This shaft carries the drive of a walking toy from its gearbox to a crank on each side. Measured from its middle, it runs in a gear sleeve of 6.4 mm bore that reaches 15.4 mm each way. From 10.4 to 15.4 mm on one side, two opposite keys in that bore fill the corners beyond 1 mm from the shaft's centre planes. Connector hubs of 6.4 mm bore sit at 18.75 mm on both sides. The cranks, 6.15 mm thick and centred at 31.3 mm, snap on from the side: two ribs, 5.1 to 5.3 mm apart, must find opposite grooves in a 6.2 mm rod of our thick gauge, whose ribs are 1.8 mm wide. The shaft is pushed in endwise after the gearbox is closed. Links sweep past 47 mm from the middle. Torque reaches 72 N mm, and a held leg puts 7 N sideways at 53 mm. We need 100,000 a year.

Keys and cranks both want grooves, so the shaft is a fluted acetal rod, 6.2 mm across and 86 mm long, with four flutes between 1.8 mm ribs. The flutes stop 8 mm short of the ends, 35 mm from the middle. The cranks' outer faces are at 34.4 mm, so the solid ends keep them on.

Solid ends would also stop the keys, so at one end two opposite flutes run right out. That end goes in first. The cranks grip the other two flutes, which stay closed at both ends.

A held leg gives 7 × (53 − 15.4) = 263 N mm at the sleeve's mouth, about 22 MPa on the cross section. Full torque adds about 6 MPa in shear. Acetal yields at about 65 MPa, so it bears both.

The shaft is injection moulded, parted along its axis. The gate is on the face of the solid end, because the ribs have to slide through sleeve and hubs.

CAD program (CadQuery, mm):

```python
"""Drive shaft. Two flutes run out at one end, to pass the output gear's keys. The cranks grip the other two, whose ends keep them on.
X = 0 is the face of the end where all four flutes are closed; the shaft's middle is at X = 43."""

from math import sqrt
import cadquery as cq

ROD = 6.2
RIB = 1.8
NECK = 4.9
END = 8
CROSS = 3
EASE = 0.05
PINCH = 0.08
ROD_CHAMFER = 0.3
SHAFT = 86


def neck(radius):
    """Two points of the neck that our rods have near each end. Its 45 degree flanks match a flute's, so the same ribs fit both."""
    half = radius - RIB / sqrt(2) + (PINCH + EASE) / 2
    return (CROSS - half, radius), (CROSS + half, radius)


def rod_end():
    flange, land = neck(ROD / 2)
    return [(0, 0), (0, ROD / 2 - ROD_CHAMFER), (ROD_CHAMFER, ROD / 2), flange, *neck(NECK / 2), land]


def flutes(start, end, count=4):
    return (
        cq.Workplane("YZ", origin=(start, 0, 0))
        .polarArray((ROD + RIB) / sqrt(2), 135, 360, count, rotate=False)
        .rect(ROD, ROD)
        .extrude(end - start)
        .edges("|X")
        .fillet(RIB / 4)
    )


outline = rod_end() + [(SHAFT - x, r) for x, r in reversed(rod_end())]

result = (
    cq.Workplane("XY")
    .polyline(outline)
    .close()
    .revolve(360, (0, 0, 0), (1, 0, 0))
    .cut(flutes(END, SHAFT - END))
    .cut(flutes(SHAFT - END, SHAFT, 2))
)
```
